Long handle on a pressure cooker's lid: turns and lifts it, and houses the lock. Heights z from the hob; y from the pot's axis.

- Lid: z 165 at y 44, falling to 161 at y 99; shoulder 151, to y 112.
- Bracket: top z 152, 37.9 wide, to y 127.5; two 4.2 mm tapping screws from below, x ±13.5, y 122.
- Relief valve, y 62.5: 14 mm shank; 16 mm hexagon head, underside z 173.8, holds the nose down.
- Float, y 87: 8 mm, rises to z 175.1, must be visible. Its 16 mm hexagon guide ends at z 171.1.
- Lock plate: 14 × 1.2, underside z 171.2, y 78–128, its outer end bent down to z 137 to take the lock pin, whose 7 mm head, z 140.7, reaches y 129.6; all this moves 5 outward. Thumb slide 21 × 20, y 122, underside z 174.5; tab 12 × 3.5, y 119.
- Trim: 2 mm thick, y 155–221, two pairs of snap hooks, y 168 and 208.
- Fixed lower handle: arched top, z 128.5, 139, 131.5 at y 113, 200, 280; the lid turns 30° over it.
- 50 N sideways at y 260; bare hands, steam.

Phenolic stays rigid and cool enough to hold over a steaming lid. The handle is pressed in a mould that parts along the underside, so the rooms for bracket, lock and valves all open downward, with 1° of draft.

Two screws through the bracket and the valve's head at the nose hold it at three points, well apart against a sideways shove. A boss 4.5 mm thick supports that head.

The face of the head lies at 176.5. The raised float stays 1.4 mm below it, seen through an 11 mm hole but safe from knocks. The thumb slide has a sunk seat, and the outer end of its slot stops the 5 mm travel.

The underside is an arch turned about the pot's axis, 1.5 mm above the lower handle, so the gap stays even as the lid turns. The shank is about 29 mm wide for the hand, and hollow, with side walls of 5 to 6 mm from y 180 outward. Toward the head they thin to 3.5 mm at the top of the hollow, at y 156. Slots in its seat take the trim's hooks.

The model, in FreeCAD:

```python
"""Upper handle."""

import FreeCAD as App
import Part
from FreeCAD import Vector
from math import atan, copysign, cos, degrees, radians, sin, tan

LID_R = 112
SHOULDER_Z = 151
SHOULDER_BEND = 3
CROWN_R = 37.5
CROWN_Z = 165.5
EDGE_Z = 161
SAFETY_Y, FLOAT_Y = 62.5, 87
HEAD_Z = 176.5  # face of the upper handle
RED_CAP_Z = HEAD_Z + 0.3  # the cap is tightened on the valve's body, clear of the handle
SAFETY_D, SAFETY_AF, SAFETY_HEAD = 14, 16, 3  # the body's hexagon head lies in the handle and holds its nose down
TRAVEL = 5
PLATE_T = 1.2
PLATE_W = 14
PLATE_LEG_Y = 126.8
PLATE_Z = 171.2
PLATE_BEND = 4
SLIDE_W = 21
SLIDE_L = 20
SLIDE_Y = 122
SLIDE_Z = 174.5
TAB_W = 12
TAB_L = 3.5
TAB_Y = 119
NOSE_Y, HOLLOW_END, HOLE_D = 44, 259, 11
ARCH = ((113, 130), (200, 140.5), (280, 133))
UPPER_ROWS = [(66, 29, 24.5, HEAD_Z, 4), (76, 30, 25.3, HEAD_Z, 4), (86, 31.8, 26, HEAD_Z, 4), (96, 33.2, 25.3, HEAD_Z, 5), (106, 32.8, 22.4, 176.3, 6.5),
              (116, 30.3, 18.6, 175.8, 8), (126, 27, 15.4, 174.9, 8.5), (136, 24, 13.5, 171.2, 7.5), (146, 21.2, 12.6, 165, 6.2), (156, 18.8, 12.4, 161.6, 5),
              (166, 17, 12.4, 161.8, 4.5), (176, 15.9, 12.6, 162.6, 4.2), (186, 15.2, 12.8, 163.4, 4), (196, 14.9, 13, 163.9, 4), (206, 14.8, 13.1, 164.3, 4),
              (216, 14.8, 13.2, 164.7, 4.6), (226, 14.8, 13.2, 165.1, 5.8), (237, 14.8, 13.2, 165.5, 7.6), (255, 14.8, 13.2, 166.8, 10)]
UPPER_Z, NOSE_R = 126, 19  # foot of the upper handle's sections, corners of its nose
UPPER_TAIL = (17, 8, 9, 13)
SCALLOP, SCALLOP_L, SCALLOP_R, SCALLOP_BLEND = (27, 80, 182), 58, 8.5, 3  # middle, length and radius of the spindle that scoops each edge of the head
INLAY_TOP, INLAY_T = ((155, 161.6), (190, 163.9), (221, 165)), 2
HOOK_Y = (168, 208)
HOOK_L = 6
HOOK_X = 3
HOOK_Z = 154.5
BRACKET_T, BEND_R = 2, 2
SHELF_W = 38.2
SHELF_END = 127.5
SHELF_Z = SHOULDER_Z - SHOULDER_BEND + BEND_R
LID_SCREW_X = 13.5
LID_SCREW_Y = 122


def outline(*corners):
    """A closed wire through corners (u, v) or (u, v, radius)."""
    points = [Vector(c[0], c[1], 0) for c in corners]
    stops = []  # start, middle and end of each round corner, or the sharp corner alone
    for i, corner in enumerate(corners):
        point = points[i]
        if len(corner) == 2:
            stops.append([point])
            continue
        radius = corner[2]
        back = (points[i - 1] - point).normalize()
        ahead = (points[(i + 1) % len(points)] - point).normalize()
        half = back.getAngle(ahead) / 2
        reach = radius / tan(half)
        inward = (back + ahead).normalize()
        stops.append([point + back * reach, point + inward * (radius / sin(half) - radius), point + ahead * reach])
    edges = []
    for i, stop in enumerate(stops):
        if len(stop) == 3:
            edges.append(Part.Arc(*stop).toShape())
        edges.append(Part.LineSegment(stop[-1], stops[(i + 1) % len(stops)][0]).toShape())
    return Part.Wire(edges)


def mirrored(*half):
    """The corners of a symmetric outline, from its right half."""
    return [*half, *[(-c[0], *c[1:]) for c in reversed(half) if c[0]]]


def grown(corners, distance):
    """The corners of a counterclockwise outline, moved outwards. Round corners keep their centres."""
    result = []
    for i, (u, v, *radius) in enumerate(corners):
        before, after = corners[i - 1], corners[(i + 1) % len(corners)]
        a = Vector(u - before[0], v - before[1], 0).normalize()
        b = Vector(after[0] - u, after[1] - v, 0).normalize()
        k = distance / (1 + a.dot(b))
        turn = a.cross(b).z
        result.append((u + k * (a.y + b.y), v - k * (a.x + b.x), *[r + copysign(1, turn) * distance for r in radius]))
    return result


def tapered(corners, z, height, taper):
    """A prism on a flat outline, from z up or down. A negative taper widens it, with sharp corners kept sharp."""
    end = grown(corners, -abs(height) * tan(radians(taper)))
    return Part.makeLoft([
        outline(*corners).translated(Vector(0, 0, z)),
        outline(*end).translated(Vector(0, 0, z + height)),
    ], True)


def tapered_hole(radius, y, z, height, taper):
    """A round hole on the middle line, from z up. A negative taper widens it."""
    return Part.makeCone(radius, radius - height * tan(radians(taper)), height, Vector(0, y, z), Vector(0, 0, 1))


def handle_nose(row, foot, top, *plan):
    """The rounded front of a handle, from the right half of its plan; it runs on into the section of this row."""
    y, near, far, *_, radius = row
    nose = tapered(mirrored(*plan, (near, y + 10)), foot, top - foot, degrees(atan((near - far) / (top - foot))))
    nose = nose.makeFillet(radius, [e for e in nose.Edges if e.BoundBox.ZMin > top - 0.01])
    return nose.cut(Part.makeBox(200, 50, 200, Vector(-100, y, 0)))


def lofted(rows, split_z, length, narrow, drop, lean):
    """A handle through its sections. The last one leans, and closes in a rounded end."""
    y, near, far, z, radius = rows[-1]
    end = [(y + length * sin(a), near - narrow * inward, far - narrow * inward, z - drop * inward, radius * (1 - 0.6 * inward))
           for a in map(radians, (0, 20, 40, 60, 80)) for inward in [1 - cos(a)]]
    stretches = []
    for stretch in (rows, end):
        sections = []
        for y, near, far, z, radius in stretch:
            tilt = lean if y >= rows[-1][0] else 0
            section = outline(*mirrored((near, 0), (far, z - split_z, radius)))
            section.Placement = App.Placement(Vector(0, y, split_z), App.Rotation(Vector(1, 0, 0), 90 + tilt))
            sections.append(section)
        stretches.append(Part.makeLoft(sections, True, False, False, 8))
    return stretches[0].fuse(stretches[1])


def under_arch(*inner):
    """All that lies under the arch between the two handles, and under the corners that lead to it. It is round about the pot, so the lid can turn."""
    first, middle, last = [Vector(x, 0, z) for x, z in ARCH]
    corners = [Vector(x, 0, z) for x, z in ((350, ARCH[2][1]), (350, 40), (0, 40), *inner)]
    wire = Part.Wire([Part.Arc(first, middle, last).toShape(), *Part.makePolygon([last, *corners, first]).Edges])
    return Part.Face(wire).revolve(Vector(0, 0, 0), Vector(0, 0, 1), 180)


def under_upper_handle():
    """The lid, the arch, and the rooms for the valves, the lock and the bracket."""
    ceiling, back = PLATE_Z + PLATE_T + 0.3, PLATE_LEG_Y + PLATE_T + TRAVEL + 0.6
    channel, shelf = PLATE_W / 2 + 0.4, SHELF_W / 2 + 0.4
    below = under_arch((0, CROWN_Z + 0.8), (CROWN_R, CROWN_Z + 0.8), (97.5, EDGE_Z + 0.6), (100.3, EDGE_Z - 2), (102.5, SHOULDER_Z + 1.2), (110.7, SHOULDER_Z + 0.5), (LID_R + 0.5, SHOULDER_Z - 2))
    for z, corners in ((ceiling, [(17.5, NOSE_Y + 8, 10), (22, 92, 8), (13, 103, 3), (channel, 103, 1), (channel, back)]),
                       (SHELF_Z + BRACKET_T, [(shelf, 106, 1), (shelf, SHELF_END + 0.5, 4), (9, SHELF_END + 0.5, 1), (9, back + 3, 2)]),
                       (HOOK_Z, [(11.5, 140, 3), (8.3, 180), (8.3, HOLLOW_END, 5)])):
        below = below.fuse(tapered(mirrored(*corners), z, 125 - z, -1))
    bend = min(below.Edges, key=lambda e: (e.CenterOfMass - Vector(0, back, ceiling)).Length)
    below = below.makeFillet(PLATE_BEND + 2, [bend])  # over the lock plate's bend
    # boss under the safety valve's head
    boss = mirrored((SAFETY_D / 2 + 3, NOSE_Y + 6), (SAFETY_D / 2 + 3, SAFETY_Y + SAFETY_D / 2 + 3, 8))
    below = below.cut(tapered(boss, RED_CAP_Z - SAFETY_HEAD - 4.5, 5, -5))
    # pilot holes
    for x in (-LID_SCREW_X, LID_SCREW_X):
        below = below.fuse(Part.makeCylinder(3.6 / 2, 14, Vector(x, LID_SCREW_Y, SHELF_Z)))
    return below


def under_inlay(drop):
    """All that lies so far under the arched face of the inlay."""
    first, middle, last = [Vector(-40, y, z - drop) for y, z in INLAY_TOP]
    corners = [Vector(-40, y, z) for y, z in ((260, last.z), (260, 120), (120, 120), (120, first.z))]
    wire = Part.Wire([Part.Arc(first, middle, last).toShape(), *Part.makePolygon([last, *corners, first]).Edges])
    return Part.Face(wire).extrude(Vector(80, 0, 0))


def inlay_plan(play):
    return outline(*mirrored((6.5 + play, INLAY_TOP[0][0] - play, 4 + play), (9 + play, INLAY_TOP[2][0] + play, 8 + play)))


def spindle():
    start, end = Vector(0, -SCALLOP_L / 2, 0), Vector(0, SCALLOP_L / 2, 0)
    wire = Part.Wire([
        Part.Arc(start, Vector(0, 0, SCALLOP_R), end).toShape(),
        Part.LineSegment(end, start).toShape(),
    ])
    return Part.Face(wire).revolve(Vector(0, 0, 0), Vector(0, 1, 0), 360)


handle = handle_nose(UPPER_ROWS[0], UPPER_Z, HEAD_Z, (UPPER_ROWS[0][1], NOSE_Y, NOSE_R))
handle = handle.fuse(lofted(UPPER_ROWS, UPPER_Z, *UPPER_TAIL))
for side in (-1, 1):
    scoop = spindle().rotated(Vector(0, 0, 0), Vector(0, 0, 1), -side * 3)
    handle = handle.cut(scoop.translated(Vector(side * SCALLOP[0], *SCALLOP[1:])))
scallops = [f for f in handle.Faces if isinstance(f.Surface, Part.SurfaceOfRevolution)]
handle = handle.makeFillet(SCALLOP_BLEND, [e for f in scallops for e in f.Edges])
handle = handle.cut(under_upper_handle())

# seat of the slide
seat_x, seat_y = (SLIDE_W + 0.6) / 2, (SLIDE_L + TRAVEL + 1.2) / 2
seat_middle = SLIDE_Y + TRAVEL / 2
seat = mirrored((seat_x, seat_middle - seat_y, 1.8), (seat_x, seat_middle + seat_y, 1.8))
handle = handle.cut(tapered(seat, SLIDE_Z, 4, -5))

# seat of the inlay
inlay_seat = Part.Face(inlay_plan(0.35)).extrude(Vector(0, 0, 9)).translated(Vector(0, 0, 158))
handle = handle.cut(inlay_seat.cut(under_inlay(INLAY_T)))

# slots for the inlay's hooks
for y in HOOK_Y:
    slot_x, slot_y = HOOK_X + 0.1 / 2, (HOOK_L + 1) / 2
    slot = mirrored((slot_x, y - slot_y), (slot_x, y + slot_y))
    handle = handle.cut(tapered(slot, HOOK_Z, 9, -0.6))

# hole and hexagon pocket for the safety valve
handle = handle.cut(tapered_hole(SAFETY_D / 2 + 0.25, SAFETY_Y, CROWN_Z + 2, 9, -0.6))
hexagon_r = (SAFETY_AF + 0.5) / cos(radians(30)) / 2
hexagon = [(hexagon_r * cos(a), SAFETY_Y + hexagon_r * sin(a)) for a in map(radians, range(0, 360, 60))]
handle = handle.cut(tapered(hexagon, RED_CAP_Z - SAFETY_HEAD, 9, -0.6))

handle = handle.cut(tapered_hole(HOLE_D / 2, FLOAT_Y, PLATE_Z, 9, -0.6))

# the slot's outer end stops the slide
tab_x, tab_y = (TAB_W + 0.6) / 2, (TAB_L + TRAVEL + 0.5) / 2
tab_middle = TAB_Y + TRAVEL / 2 - 0.2
tab_slot = mirrored((tab_x, tab_middle - tab_y), (tab_x, tab_middle + tab_y))
handle = handle.cut(tapered(tab_slot, PLATE_Z, 9, -0.6))

result = handle.removeSplitter()
Part.show(result)
```
